Your part joins a rubber tyre to a small gearmotor on an indoor school robot. Measure outward from the gearbox's front face, in mm.

The steel shaft is 3 in diameter and ends at 9.3. From 1.6 outward it has a flat that leaves 2.5. The motor's clamp stands out to 1.4, and nothing that turns may touch it.

The tyre's mid-plane is at 12.7, and the tyre is 18 wide. It grips with two beads, each 2 wide and 26.6 in bore when relaxed, 9 apart. Between them it has room for a locating feature up to 29.6 in diameter.

The motor stalls at 0.085 N m. A hand leaning on the robot can put 17 N on the tyre. Schools must be able to pull the wheel off and push it back without tools. The side facing outward is seen. We need 4,000 a year.

The tyre's middle lies further out than the shaft reaches, so the hub is a cup with a long boss reaching back through it. ABS is tough enough, and at 4,000 a year an injection mould gives the D bore, ribs and spokes in one shot.

The rim is 27.4 mm across and 13 mm wide, which stretches the beads by 0.8 mm. A collar 29.6 mm in diameter and 9 mm wide sits between them and keeps the tyre from walking off.

The boss ends 1.6 mm from the gearbox, 0.2 mm clear of the clamp, and uses 7.4 mm of the flat's 7.7 mm for torque; the chamfer at the bore's mouth takes the other 0.3 mm. The bore has 0.04 mm play. Three crush ribs, 5 mm long, take it up with 0.2 mm interference, so the wheel pushes on by hand.

The face is 1.6 mm thick, and the rim about 1.5 mm beside the collar. Six spokes behind the face brace the boss, and 1° of draft frees the outside. The spokes are 0.9 mm thick at the face, 56% of its thickness, because ABS allows 60% or so: at 1.1 mm they would be 69% and show as sink lines on the side that is seen. A 1 mm slit runs through the face in line with the flat.

The model, in CadQuery:

```python
"""Hub. Its outer face is z = 0; the open, spoked side looks at the motor."""

import math
import cadquery as cq

DRAFT = 1  # degrees, on mouldings
SLOPE = math.tan(math.radians(DRAFT))
SHAFT_D, SHAFT_FLAT, SHAFT_L, SHAFT_SHOULDER = 3, 2.5, 9.3, 1.6
MOTOR_X = 36.3  # the gearbox's front, from the middle of the robot
WHEEL_X = 49
HUB_D, HUB_W, HUB_WALL = 27.4, 13, 1.6
COLLAR_D, COLLAR_W = 29.6, 9  # between the tyre's beads
BOSS_D, SPOKES, SPOKE_T, SPOKE_H = 6.4, 6, 0.9, 8  # spokes under 60% of the face's thickness, against sink lines
SLIT_W, SLIT_L = 1, 5.6
HUB_GRIP = 0.2
BORE_PLAY, CRUSH_RIB_R, CRUSH_RIB_L = 0.04, 0.3, 5  # the wheel goes on with about 30 N
HUB_FACE_X = WHEEL_X + HUB_W / 2
BOSS_L = HUB_FACE_X - MOTOR_X - SHAFT_SHOULDER
SEAT_FROM = HUB_FACE_X - MOTOR_X - SHAFT_L  # the bore grips from the shaft's tip inward

r, inner, middle = HUB_D / 2, HUB_D / 2 - HUB_WALL, HUB_W / 2
collar_edge, rim_edge = COLLAR_D / 2 - COLLAR_W / 2 * SLOPE, r - (HUB_W - COLLAR_W) / 2 * SLOPE
flat, rib = SHAFT_FLAT - SHAFT_D / 2 + BORE_PLAY / 2, CRUSH_RIB_R - HUB_GRIP / 2


def d_profile(workplane, grow=0):
    """D bore for the 3 mm shaft, grown by an offset on all sides."""
    radius, top = (SHAFT_D + BORE_PLAY) / 2 + grow, flat + grow
    half = math.sqrt(radius**2 - top**2)
    return workplane.moveTo(-half, top).threePointArc((0, -radius), (half, top)).close()


hub = (
    cq.Workplane("XZ")
    .polyline([
        (0, 0), (r - 0.4, 0), (rim_edge, 0.4), (r, middle - COLLAR_W / 2), (collar_edge, middle - COLLAR_W / 2), (COLLAR_D / 2, middle),
        (collar_edge, middle + COLLAR_W / 2), (r, middle + COLLAR_W / 2), (rim_edge, HUB_W - 0.4), (r - 0.4, HUB_W),
        (inner + (HUB_W - HUB_WALL) * SLOPE, HUB_W), (inner, HUB_WALL), (BOSS_D / 2, HUB_WALL),
        (BOSS_D / 2 - (BOSS_L - HUB_WALL) * SLOPE, BOSS_L), (0, BOSS_L),
    ])
    .close()
    .revolve(360, (0, 0, 0), (0, 1, 0))
    .edges("%CIRCLE")
    .filter(lambda e: abs(e.radius() - inner) < 1e-4)
    .fillet(HUB_WALL / 2)
)

spokes = (
    cq.Workplane("XY", origin=(0, 0, HUB_WALL))
    .polarArray((BOSS_D / 2 + r) / 2 - 0.8, 180 / SPOKES, 360, SPOKES)
    .rect(r - BOSS_D / 2, SPOKE_T)
    .extrude(SPOKE_H, taper=DRAFT / 2)
)
hub = hub.union(spokes)

seat = d_profile(cq.Workplane("XY", origin=(0, 0, SEAT_FROM))).extrude(BOSS_L - SEAT_FROM)
mouth = d_profile(cq.Workplane("XY"), SEAT_FROM * math.tan(math.radians(DRAFT / 2)))
mouth = d_profile(mouth.workplane(offset=SEAT_FROM, origin=(0, 0, 0))).loft(ruled=True)
hub = hub.cut(seat).cut(mouth)
hub = hub.newObject(hub.faces(">Z").val().innerWires()[0].Edges()).chamfer(0.3)

# three crush ribs, one of them on the flat, that fade toward the mouth
flat_rib = (
    cq.Workplane("XY", origin=(0, 0, SEAT_FROM))
    .center(0, SHAFT_FLAT - SHAFT_D / 2 + rib)
    .circle(CRUSH_RIB_R)
    .extrude(CRUSH_RIB_L, taper=DRAFT)
)
round_ribs = (
    cq.Workplane("XY", origin=(0, 0, SEAT_FROM))
    .polarArray(SHAFT_D / 2 + rib, 210, 120, 2)
    .circle(CRUSH_RIB_R)
    .extrude(CRUSH_RIB_L, taper=DRAFT)
)
hub = hub.union(flat_rib).union(round_ribs)

# slit through the face, in line with the flat
slit = cq.Workplane("XY").box(SLIT_L, SLIT_W, HUB_WALL, centered=False).translate((0, flat - SLIT_W, 0))

result = hub.cut(slit)
```
